- Third support of a steering-wheel shelf in a simulator cockpit. It keeps the shelf from rolling about the cross tube that carries its other two bolts.
- Datum: the cross tube's axis, x forward.
- A solvent-weld tee on that tube points forward. Its socket is 50.2 mm in bore, from a shoulder at x = 33 to a mouth at x = 65.
- The shelf lies above and a second board below, each 29 mm from the stub's axis. They end at x = 143 and 150.
- One upright M6 bolt at x = 125 joins both boards through the stub, inside a 10 mm steel sleeve. Saddles, 24 mm long, fill the gaps to the boards.
- Load: 300 N on the wheel's rim, up to 280 mm from the cross tube's axis.
- Indoors. One a year.

The wheel's 300 N at 280 mm makes 84 N m, which the bolt at 125 mm holds with about 670 N. The weakest place is the socket's mouth, 60 mm from the bolt. There 40 N m on a 50 x 3 mm pipe gives about 8 MPa, a small part of what PVC bears. Ordinary drain pipe is therefore enough, and it cements straight into the tee.

I saw it 142 mm long, with 32 mm of that in the socket. One 10.2 mm hole is drilled straight across, 92 mm from the socket end, which puts it at x = 125 with the pipe against the shoulder. The sleeve slides through with 0.2 mm of play. Some 45 mm of pipe remains beyond the hole, so the saddles bear on their full length. The pipe is painted black.

The model, in build123d:

```python
"""Shelf stub.

The origin is on the pipe's axis at its socket end, which is x = 33 in the brief. Here z runs forward along the pipe and x points up.
The sizes and the table also cover the cockpit's other pipes, which are not built here.
"""

import math
from build123d import *

X = Vector(1, 0, 0)
Z = Vector(0, 0, 1)
SIDES = (-1, 1)  # right, left
CUT = Mode.SUBTRACT


def slope(degrees):
    """The direction in the side view that rises from +x by this angle."""
    return Vector(math.cos(math.radians(degrees)), 0, math.sin(math.radians(degrees)))


PLY, THIN_PLY = 18, 9
TIMBER_H = 45
DECK = TIMBER_H + PLY
PIPE_D, PIPE_WALL = 50, 3
HUB_D = 58
TEE_Z, ELBOW_Z, BEND_Z, COUPLING_Z = 33, 38, 14, 2  # from a fitting's centre to the pipe's end
HUB_R = HUB_D / 2
CASTER_H = 125
PLATE_T = 10
RAIL_Y = 285
PLATE_Z = DECK + CASTER_H
RAIL_Z = PLATE_Z + PLATE_T + HUB_R
REAR_X, CASTER_X, SEAT_X, MID_X = -940, -755, -570, -340
NIPPLE_L, BRACE_L = 66, 85
STRUT_L, STRUT_TEE_AT = 605, 435
RIGHT_TEE_AT, RIGHT_COUPLING_AT, LEFT_TEE_AT = 230, 438, 560  # up the diagonals
STUB_L = 142
RISE, STRUT = slope(45), slope(135)
REAR, CASTER, SEAT_TUBE, MID, FRONT = (Vector(x, 0, RAIL_Z) for x in (REAR_X, CASTER_X, SEAT_X, MID_X, 0))
KNEE = FRONT + X * (TEE_Z + NIPPLE_L + BEND_Z)
NOSE_TEE = KNEE + RISE * (BEND_Z + NIPPLE_L + TEE_Z)
NOSE = NOSE_TEE + RISE * (TEE_Z + NIPPLE_L + ELBOW_Z)
STRUT_TEE, APEX = NOSE_TEE + STRUT * STRUT_TEE_AT, NOSE_TEE + STRUT * STRUT_L
POST_TOP = STRUT_TEE - RISE * (TEE_Z + BRACE_L + BEND_Z)
POST = Vector(POST_TOP.X, 0, RAIL_Z)
DIAGONAL_L = (APEX - REAR).length
CROSS_L = 2 * (RAIL_Y - TEE_Z)
SLEEVE_HOLE = 10.2
CASTER_BOLTS, REAR_BOLT, SEAT_TUBE_BOLT = (125, 185), 80, 150
SHELF_BOLT, STUB_BOLT, PEDAL_BOLT, PIVOT_BOLT = 95, 125, 80, 35
STOP_AT, STOP_BOLT = 300, 45
NOSE_REACH = NOSE - FRONT
PEDAL_SLOPE = math.degrees(math.atan2(NOSE_REACH.Z, NOSE_REACH.X) - math.asin((HUB_D + THIN_PLY) / NOSE_REACH.length))


def at(point, z=Z, x=None):
    """A place with its origin at point and its own z and x along the given directions."""
    return Location(Plane(origin=point, x_dir=x, z_dir=z))


def gap(length, *fittings):
    """The cut length of a pipe between fittings whose centres are this far apart."""
    return math.floor(length - sum(fittings) + 0.05)


def across(*places, turn=0):
    return [(CROSS_L / 2 + s * y, turn) for y in places for s in SIDES]


PIPES = {
    "Nipple": (NIPPLE_L, []),
    "Rear rail": (gap(CASTER_X - REAR_X, TEE_Z, TEE_Z), []),
    "Middle rail": (gap(MID_X - SEAT_X, TEE_Z, TEE_Z), []),
    "Front rail": (gap(-POST.X, TEE_Z, TEE_Z), []),
    "Post": (gap(POST_TOP.Z - RAIL_Z, TEE_Z, BEND_Z), []),
    "Brace": (BRACE_L, []),
    "Lower strut": (gap(STRUT_TEE_AT, TEE_Z, TEE_Z), []),
    "Upper strut": (gap(STRUT_L - STRUT_TEE_AT, TEE_Z, TEE_Z), []),
    "Right lower diagonal": (gap(RIGHT_TEE_AT, ELBOW_Z, TEE_Z), []),
    "Right middle diagonal": (gap(RIGHT_COUPLING_AT - RIGHT_TEE_AT, TEE_Z, COUPLING_Z), []),
    "Right upper diagonal": (gap(DIAGONAL_L - RIGHT_COUPLING_AT, COUPLING_Z, ELBOW_Z), []),
    "Left lower diagonal": (gap(LEFT_TEE_AT, ELBOW_Z, TEE_Z), [(STOP_AT - ELBOW_Z + s * STOP_BOLT, 0) for s in SIDES]),
    "Left upper diagonal": (gap(DIAGONAL_L - LEFT_TEE_AT, TEE_Z, ELBOW_Z), []),
    "Rear tube": (CROSS_L, across(REAR_BOLT)),
    "Caster tube": (CROSS_L, across(*CASTER_BOLTS)),
    "Seat tube": (CROSS_L, across(SEAT_TUBE_BOLT)),
    "Front tube": (CROSS_L, across(PIVOT_BOLT) + across(PEDAL_BOLT, turn=-PEDAL_SLOPE)),
    "Middle tube": (gap(RAIL_Y, TEE_Z, TEE_Z), []),
    "Top tube": (gap(RAIL_Y, TEE_Z, TEE_Z), [(SHELF_BOLT - TEE_Z, 0)]),
    "Nose tube": (gap(RAIL_Y, COUPLING_Z, ELBOW_Z), [(PEDAL_BOLT - COUPLING_Z, 0)]),
    "Shelf stub": (STUB_L, [(STUB_BOLT - TEE_Z, 0)]),
}
name = "Shelf stub"
d = PIPE_D
bore = PIPE_D - 2 * PIPE_WALL

length, holes = PIPES[name]
with BuildPart() as part:
    with BuildSketch():
        Circle(d / 2)
        Circle(bore / 2, mode=CUT)
    extrude(amount=length)
    for place, turn in holes:
        with Locations(at(Z * place, X.rotate(Axis.Z, turn))):
            Cylinder(SLEEVE_HOLE / 2, 2 * d, mode=CUT)

result = part.part
```
